Two fixed upright rods guide the carriage of a small air-driven lift; this is one of them, and 3,000 are needed a year. Heights count from the underside of the base, which is 11.5 mm thick and has an 8 mm bore for the rod, with a counterbore 12.2 mm across and 2 mm deep from below; nothing may stand out of the underside. The carriage runs on the rod with two 8 mm bronze bushes whose lower end travels from 18 to 68 mm and whose upper end is 28 mm higher, while a cover closes the space above the rod at 98 mm when the carriage is down. In a collision the carriage puts a bending moment of 1,420 Nmm on the rod, and glass dust settles on it.

The bushes set the length. At full lift their upper end is at 68 + 28 = 96 mm, so the rod keeps its full diameter up to there. A 1 mm lead-in ends it at 97 mm, 1 mm below the cover.

Strength is no issue: 1,420 / (π/32 x 7.97³) = 29 MPa. Wear is, with dust about, so the rod is C45, turned, induction hardened and ground last. The shank is ground to 7.97 mm, which gives 0.03 mm of play in the bushes. The seat is 8.03 mm, a press fit in the base, and tapers down to the shank at the base's top face.

A head 12 mm across and 2 mm thick lands in the counterbore, so it sets the height and ends flush. Under it a neck of 7.4 mm, 1.3 mm wide, lets the grinding wheel run out.

The part in CadQuery (millimetres):

```python
"""Guide rod."""

import cadquery as cq

EDGE = 0.3
BASE_T = 11.5
GUIDE_D, GUIDE_L, GUIDE_LEAD = 8, 97, 1  # solid, hardened and ground
GUIDE_PRESS, GUIDE_PLAY = 0.03, 0.03  # as finished, its seat is this much over and its shank this much under
GUIDE_HEAD_D = 12
GUIDE_HEAD_T = 2
GUIDE_NECK_D, GUIDE_NECK_W = 7.4, 1.3  # grinding relief under the head


def turned(*points):
    """Revolves a half section of (diameter, z) points about z."""
    section = cq.Workplane("XZ").polyline([(d / 2, z) for d, z in points]).close()
    return section.revolve(360, (0, 0), (0, 1))


seat, shaft, neck = GUIDE_D + GUIDE_PRESS, GUIDE_D - GUIDE_PLAY, GUIDE_HEAD_T + GUIDE_NECK_W
rod = turned((0, 0), (GUIDE_HEAD_D - 2 * EDGE, 0), (GUIDE_HEAD_D, EDGE), (GUIDE_HEAD_D, GUIDE_HEAD_T), (GUIDE_NECK_D, GUIDE_HEAD_T),
             (GUIDE_NECK_D, neck), (seat, neck), (seat, BASE_T - EDGE), (shaft, BASE_T), (shaft, GUIDE_L - GUIDE_LEAD), (shaft - 2 * EDGE, GUIDE_L), (0, GUIDE_L))

result = rod
```
